This is the lever and frame of a swivel-head 3/8 in socket ratchet; we need 20,000 a year. Datum: the head's centre, x toward the hand, y along the swivel axis.

The head is a slice of a ball, radius 15.7 and 13 thick, with flats at y = ±14.0. Solid posts, 7.9 in diameter, stand on the y axis and end at y = ±18.0; they don't come off. A disc spring, 12.5 across, goes over each post and gives 300 N when pressed to 0.6. That squeeze must be adjustable. The drive, 12.5 thick, reaches 22 from the centre and swings from down, through forward, to up.

A moulded grip covers x = 139 to 220. Its hanging eye needs the space beyond x = 198. The hand pulls sideways at x = 180: 500 N in use, 1,120 N in the proof test. Stay under 50 mm wide. Expect oil and damp.

The posts are solid, so the handle has to open. I make it a fork whose arms spring apart: a 1.5 mm sawn slit runs back to about x = 95. Spreading each arm 3.4 mm stresses the half-round shank to about 870 MPa, which 42CrMo4 at 50 HRC takes.

It is drop forged flat, 13 thick, with crowned sides that leave the die, then machined, polished and chrome plated. The throat has 16 radius, 0.3 clear of the ball. The arm faces at y = ±14.6 leave 0.6 for each disc spring, and the pivot holes are 8.

An M5 screw at x = 29.5 draws the arms together. Its head sinks into a 9 mm counterbore, and the open slit leaves room to adjust.

The tail is 12.5 in diameter and ends at x = 196. Two flats, 10 apart, key the grip, and a 16.5 collar gives its mould an edge to shut on. At the proof load the slit shank is estimated to pass yield at its skin, so it needs testing.

The part in build123d (millimetres):

```python
"""Handle."""

import functools
from math import sqrt
from build123d import *

ROOT_FILLET = 0.5  # in the loaded corners of hardened pieces
THICK, CROWN = 13, 3  # fork, shank and head ring; the bulge of the polished sides
FORK_R, ARM_Y, ARM_TIP, TIP_CORNER = 21.5, 14.6, -7, 4.5
THROAT_R, THROAT_CORNER = 16, 3.2
NECK_W, NECK_BLEND, NECK_END, SHANK_START = 24, 6, 34.5, 46.5
COLLAR_D, FLARE_X, COLLAR_X, GRIP_X = 16.5, 134, 137.5, 139
TAIL_D, TAIL_END = 12.5, 196
FLAT_T, FLAT_X, FLAT_L = 10, 169, 18  # two flats key the grip against twist and pull
PIVOT_D, SLIT_W, SLIT_END = 8, 1.5, 99
SAW_D, SAW_Z = 63, 17  # the slit ends in the saw's arc
SCREW_X, SCREW_SEAT, SCREW_CLEAR, COUNTERBORE_D = 29.5, -6.5, 5.5, 9
SCREW_D = 5
SAW_X = SLIT_END - sqrt((SAW_D / 2) ** 2 - (SAW_Z - THICK / 2) ** 2)


def corner(sketch, x, y):
    return sketch.vertices().sort_by_distance((x, y))[0]


def side(width, bulge):
    """One crowned side of the handle: half an ellipse across X."""
    return Plane.YZ * Pos(width / 2 - bulge) * Edge.make_ellipse(bulge, THICK / 2, start_angle=-90, end_angle=90)


def shoulder():
    """The flat neck runs out into the round shank."""
    sections = []
    for t in (0, 0.15, 0.35, 0.65, 0.85):
        ease = t * t * (3 - 2 * t)
        far = Pos(NECK_END + t * (SHANK_START - NECK_END)) * side(NECK_W + ease * (THICK - NECK_W), CROWN + ease * (THICK / 2 - CROWN))
        near = far.rotate(Axis.X, 180)
        sections.append(Wire([far, Edge.make_line(far @ 1, near @ 0), near, Edge.make_line(near @ 1, far @ 0)]))
    arcs = [Edge.make_circle(THICK / 2, Plane.YZ.offset(SHANK_START), a, b) for a, b in ((-88, 88), (88, 92), (92, 268), (268, 272))]
    return Solid.make_loft([*sections, Wire(arcs)])


@functools.cache
def handle_body():
    """Fork, neck, shank and collar, before the throat is opened."""
    reach, front, neck = FORK_R - CROWN, ARM_TIP + CROWN, NECK_W / 2 - CROWN
    waist = (sqrt(reach**2 - neck**2), neck)
    with BuildSketch() as plan:  # half of the flat top
        with BuildLine():
            Polyline(waist, (NECK_END, neck), (NECK_END, 0), (front, 0), (front, reach), (0, reach))
            RadiusArc((0, reach), waist, reach)
        make_face()
        fillet(corner(plan, *waist), NECK_BLEND + CROWN)
        fillet(corner(plan, front, reach), TIP_CORNER - CROWN)
    rim = Wire(plan.edges().filter_by(lambda e: e.center().Y > 0.1 and e.center().X < NECK_END - 0.1))
    crown = Pos(NECK_END) * side(NECK_W, CROWN)
    with BuildPart() as body:
        extrude(plan.sketch, THICK / 2, both=True)
        sweep(Face(Wire([crown, Edge.make_line(crown @ 1, crown @ 0)])), rim)
        mirror(about=Plane.XZ)
        add(shoulder())
        with BuildSketch():
            with BuildLine():
                flare, collar = (FLARE_X, THICK / 2), (COLLAR_X, COLLAR_D / 2)
                Polyline(flare, (SHANK_START, THICK / 2), (SHANK_START, 0), (GRIP_X, 0), (GRIP_X, COLLAR_D / 2), collar)
                TangentArc(flare, collar, tangent=(1, 0))
            make_face()
        revolve(axis=Axis.X)
    return body.part


def throat(stock=0):
    with BuildSketch() as opening:
        Circle(THROAT_R - stock)
        Rectangle(2 * THROAT_R, 2 * (ARM_Y - stock), mode=Mode.INTERSECT)
        Rectangle(FORK_R, 2 * (ARM_Y - stock), align=(Align.MAX, Align.CENTER))
        fillet(opening.vertices().filter_by(lambda v: v.X > 1 and abs(v.Y) > 1), THROAT_CORNER)
    return opening.sketch


def tail_flats():
    with BuildPart() as flats:
        with BuildSketch(Plane.XZ):
            with Locations((FLAT_X, FLAT_T / 2)):
                Trapezoid(FLAT_L + 10, 3, 150, align=(Align.CENTER, Align.MIN))
            mirror(about=Plane.XZ)
        extrude(amount=TAIL_D, both=True)
    return flats.part


def tail():
    with BuildPart() as rod:
        with BuildSketch():
            with BuildLine():
                root, foot = (GRIP_X, TAIL_D / 2 + ROOT_FILLET), (GRIP_X + ROOT_FILLET, TAIL_D / 2)
                Polyline(root, (GRIP_X, 0), (TAIL_END, 0), (TAIL_END, TAIL_D / 2 - 1), (TAIL_END - 1, TAIL_D / 2), foot)
                RadiusArc(foot, root, ROOT_FILLET)
            make_face()
        revolve(axis=Axis.X)
        add(tail_flats(), mode=Mode.SUBTRACT)
    return rod.part


with BuildPart() as handle:
    add(handle_body())
    add(tail())
    extrude(throat(), THICK, both=True, mode=Mode.SUBTRACT)
    with BuildSketch(Plane.XZ):
        Circle(PIVOT_D / 2)
        with Locations((SCREW_X, 0)):
            Circle(SCREW_D / 2)  # M5 in the far arm
    extrude(amount=2 * FORK_R, both=True, mode=Mode.SUBTRACT)
    for d, y in ((SCREW_CLEAR, 0), (COUNTERBORE_D, SCREW_SEAT)):
        with BuildSketch(Plane.XZ.offset(-y)), Locations((SCREW_X, 0)):
            Circle(d / 2)
        extrude(amount=NECK_W, mode=Mode.SUBTRACT)
    with BuildSketch(Plane.XZ):
        SlotCenterPoint((0, SAW_Z), (SAW_X, SAW_Z), SAW_D)
    extrude(amount=SLIT_W / 2, both=True, mode=Mode.SUBTRACT)

result = handle.part
```
